Six panels form the solar drum of a satellite that spins at up to 105 rpm. This part is the outer sheet of a panel through which sensors and valves look out. Heights are from the foot of the cells; angles are from the panel's middle.

- It lies on hoops of 683.39 mm radius. M3 threads: height −6 at 0° and ±27°; heights 428 and 802 at 0° and ±24°.
- Pairs of M3 threads for trim weights, 2° apart, are centred at height −6 and −23°, −8°, 7° and 22°.
- Cells cover heights 0 to 414 and 442 to 856, in upright strips with 9.5 mm gaps at 0° and every 6° from there, and with a 14 mm trim strip above. Between the two rows, at height 428, lie outer bands 24 mm high and 3 mm thick, which run on over the neighbouring panels. A cover ends at −12.
- Openings: 19 mm at 9°, heights 135 and 217. At −12°, height 281: 40 mm, 14 mm to the minus side, and 16 mm, 27 mm to the plus side. 4.5 mm terminals pass at 0°, heights 284 and 504.
- Honeycomb and foil are bonded behind; with cells they add 1.5 kg.
- Four a year.

Honeycomb gives this panel its stiffness, so the sheet itself can be 0.61 mm thick. In 5052-H32 it weighs about 1 kg and rolls easily to the hoops' radius.

It spans 59.9° of its 60°. This leaves a 1.2 mm gap to each neighbour, so one panel can come off alone once the bands across it are removed. Its height of 885.5 mm starts 0.5 mm clear of the cover and leaves room above the cells for the trim strip.

At 105 rpm the rim feels 11² × 0.685 = 83 m/s². The 2.5 kg panel pulls outward with about 210 N, or 23 N for each of nine screws. All M3 holes are 3.4 mm, and the terminal holes 5.5 mm.

The outline is laser cut. The sheet is too limp to tumble, so its edges get a 0.2 mm break by hand before rolling. Holes that must meet the hoops are drilled afterwards in a jig.

The model, in CadQuery:

```python
"""Window panel. Z runs up from the sheet's foot, 11.5 mm below the foot of the cells; the panel's middle is on +X.
The Z_ constants are heights in the satellite, where the sheet's foot is at 544.5."""

from math import cos, degrees, radians, sin
import cadquery as cq

T_THIN = 0.61
T_PANEL = T_THIN
CLEAR = {3: 3.4, 4: 4.5, 5: 5.5, 8: 9}
BREAK = 0.2  # on the cut edges of sheet that a hand meets, where the piece is too large or too limp to tumble
Z_PANEL = 544.5
Z_DECK = 556
Z_BAND = 984
Z_AFT = 1370
Z_TOP = 1430
DRUM_R = 685
CELL_T = 1
CELL_PITCH = 20.7
SKIN_R = DRUM_R - CELL_T
HOOP_R = SKIN_R - T_PANEL
BAY = 60
TANK_BAYS, REPEATER_BAYS, CONTROL_BAYS = (228, 48), (288, 108), (348, 168)  # middles of the six bays
ALL_BAYS = TANK_BAYS + REPEATER_BAYS + CONTROL_BAYS
PANEL_ARC, PANEL_SCREWS, FOOT_SCREWS = 59.9, (-24, 0, 24), (-27, 0, 27)
Z_LOWER_CELLS = Z_DECK
EARTH_AT = -12
Z_EARTH = 837
EARTH_PORTS = ((-14, 40), (27, 16))  # offset and diameter: earth telescope, sun guard
FILL_AT = 9
FILL_ROW = 10
SERVICE_ROW = 6
FILL_PORT = 19
Z_FILL, Z_SERVICE = (Z_LOWER_CELLS + (row + 0.5) * CELL_PITCH for row in (FILL_ROW, SERVICE_ROW))
Z_TERMINALS = (840, 1060)
TERMINAL_HOLE = 5.5
TRIM_PITCH = 15
TRIM_ARC = 1
TRIM_WEIGHTS_AT = (280, 295, 310, 325)
TRIM_SEATS = [(TRIM_WEIGHTS_AT[0] + at) % 360 for at in range(0, 360, TRIM_PITCH)]
HOOP_SCREW = 12
PANEL_ROW = 6
PANEL_ROWS = (Z_DECK - PANEL_ROW, Z_AFT - HOOP_SCREW)


def polar(r, at, z=0):
    return cq.Vector(r * cos(radians(at)), r * sin(radians(at)), z)


def radial(at, r, z):
    """On a cylinder: Z points outward, Y up."""
    return cq.Plane(origin=polar(r, at, z), xDir=polar(1, at + 90), normal=polar(1, at))


def holes(body, places, d, depth):
    for place in places:
        body = body.cut(cq.Workplane(place).circle(d / 2).extrude(-depth))
    return body


def rolled_strip(r, t, z0, z1, arc):
    """Sheet rolled to the inside radius r, with its edges broken on both faces."""
    return (
        cq.Workplane("XZ")
        .moveTo(r, z0)
        .rect(t, z1 - z0, centered=False)
        .revolve(arc, (0, 0), (0, 1))
        .rotate((0, 0, 0), (0, 0, 1), -arc / 2)
        .faces("%CYLINDER")
        .edges()
        .chamfer(BREAK)
    )


TRIM_SCREWS = [at + side * TRIM_ARC for at in TRIM_SEATS for side in (-1, 1)]
WINDOW_OPENINGS = [(FILL_AT, z, 0, FILL_PORT) for z in (Z_FILL, Z_SERVICE)] + [(EARTH_AT, Z_EARTH, x, d) for x, d in EARTH_PORTS]


def solar_panel(band_screws, *ports):
    """Outer face of one sixth of the honeycomb drum."""
    trims = [at - ALL_BAYS[0] for at in TRIM_SCREWS if abs(at - ALL_BAYS[0]) < BAY / 2]
    panel = rolled_strip(HOOP_R, T_PANEL, 0, Z_TOP - Z_PANEL, PANEL_ARC)
    for z, screws in zip((*PANEL_ROWS, Z_BAND), ((*FOOT_SCREWS, *trims), PANEL_SCREWS, band_screws)):
        panel = holes(panel, [radial(at, SKIN_R, z - Z_PANEL) for at in screws], CLEAR[3], 4)
    panel = holes(panel, [radial(0, SKIN_R, z - Z_PANEL) for z in Z_TERMINALS], TERMINAL_HOLE, 4)
    for at, z, along, d in ports:
        panel = holes(panel, [radial(at + degrees(along / SKIN_R), SKIN_R, z - Z_PANEL)], d, 4)
    return panel


result = solar_panel(PANEL_SCREWS, *WINDOW_OPENINGS)
```
